Each shelf in a freezer rack carries one 6 N cryo box, up to 136 mm square, may sag 1 mm at most, and lets an equal box slide in beneath it. With the middle of the bay at the shelf's top face as datum (x rearward, y along the rack, in mm), upright walls of stainless sheet stand at y = ±68.75, starting at x = -70, with rear flanges that may reach forward to x = 68 and inward to |y| = 57.25; behind them a rear wall, from x = 69 to 69.5, has two slots 13 long and 0.7 high at y = ±40, their middle 0.25 below the datum. A tug on the rack can put up to 150 N through the shelf along y, the range is -80 to 121 °C with wet cleaning, and 12,000 are needed a year.

Sag sets the thickness. A 0.5 mm 304 sheet spanning 136 mm sags 0.7 mm under 6 N; at 0.4 mm it would sag 1.4 mm.

Both sides turn down 12 mm against the uprights. That leaves room for a spot weld 7 mm below the top, where a 13 mm electrode cap clears the panel. Between the flanges 136.5 mm stays open for the box below, and their front ends are ground to a 30° ramp so that it can't catch. Along y, 150 N on 68 mm² is about 2 MPa, though the stress around the welds is higher.

The panel ends at x = 67, clear of the uprights' rear flanges. Two tongues, 10 mm wide, pass between those flanges into the slots and end flush with the rear wall's outer face. They hold the shelf's height and leave 1.5 mm either way along the rack. Laser cutting keeps the cell size free to change.

The part in FreeCAD (millimetres):

```python
"""Shelf."""

from math import radians, sqrt, tan
import FreeCAD as App
import Part
from FreeCAD import Vector

SHEET, WALL = 0.5, 1  # thickness of the case and of its end walls
WIDTH = 140
COLUMN_PITCH = 138
BAY = COLUMN_PITCH - SHEET  # between two uprights
FRONT, REAR = -WIDTH / 2, WIDTH / 2
EDGE = FRONT + 1.5  # where the shelf starts, behind the uprights' front edges
BACK = REAR - 2 * SHEET  # inner face of the rear wall
FLANGE = 12
CORNER_R = 1  # tips of flanges
LEAD_IN = 30  # degrees: the ramp at the front of each flange that a box slides onto
RAMP_L = 2 * SHEET / tan(radians(LEAD_IN))  # it runs through the bend
TONGUE_W, TONGUE_PITCH = 10, 80  # two tongues of each shelf sit in slots of the rear wall
TONGUE_Y = [-TONGUE_PITCH / 2, TONGUE_PITCH / 2]
SHELF_END, SHELF_SIDE = BACK - 2 * WALL, BAY / 2 - 2 * SHEET
SHELF_L = SHELF_END - EDGE
TONGUE_L = BACK + SHEET - SHELF_END  # ends flush with the rear wall's outer face


def flange_point(out, z):
    """A point of the flange's profile, at the shelf's front edge."""
    return Vector(EDGE, SHELF_SIDE + out, z)


panel = Part.makeBox(SHELF_L, 2 * SHELF_SIDE, SHEET, Vector(EDGE, -SHELF_SIDE, -SHEET))

# flange on the +y side, with its bend
t = SHEET
c = t / sqrt(2)
profile = Part.Wire([
    Part.LineSegment(flange_point(0, 0), flange_point(0, -t)).toShape(),
    Part.Arc(flange_point(0, -t), flange_point(c, c - 2 * t), flange_point(t, -2 * t)).toShape(),
    Part.LineSegment(flange_point(t, -2 * t), flange_point(t, -FLANGE)).toShape(),
    Part.LineSegment(flange_point(t, -FLANGE), flange_point(2 * t, -FLANGE)).toShape(),
    Part.LineSegment(flange_point(2 * t, -FLANGE), flange_point(2 * t, -2 * t)).toShape(),
    Part.Arc(flange_point(2 * t, -2 * t), flange_point(2 * c, 2 * c - 2 * t), flange_point(0, 0)).toShape(),
])
flange = Part.Face(profile).extrude(Vector(SHELF_L, 0, 0))
tips = [e for e in flange.Edges if abs(e.CenterOfMass.z + FLANGE) < 1e-4 and e.Length < 2 * SHEET]
flange = flange.makeFillet(CORNER_R, tips)

# the front end is ramped, so that a box rides onto the flange from the sheet it is welded to
ramp = Part.Face(Part.makePolygon([
    Vector(EDGE, SHELF_SIDE, -SHEET),
    Vector(EDGE + RAMP_L, SHELF_SIDE, -SHEET),
    Vector(EDGE, SHELF_SIDE + 2 * SHEET, -SHEET),
    Vector(EDGE, SHELF_SIDE, -SHEET),
])).extrude(Vector(0, 0, -FLANGE))

tongues = [Part.makeBox(TONGUE_L, TONGUE_W, SHEET, Vector(SHELF_END, y - TONGUE_W / 2, -SHEET))
           for y in TONGUE_Y]

origin, across = Vector(0, 0, 0), Vector(0, 1, 0)
shelf = panel.multiFuse([flange, flange.mirror(origin, across)]).removeSplitter()
shelf = shelf.cut(ramp).cut(ramp.mirror(origin, across))
shelf = shelf.multiFuse(tongues).removeSplitter()

result = shelf
Part.show(result)
```
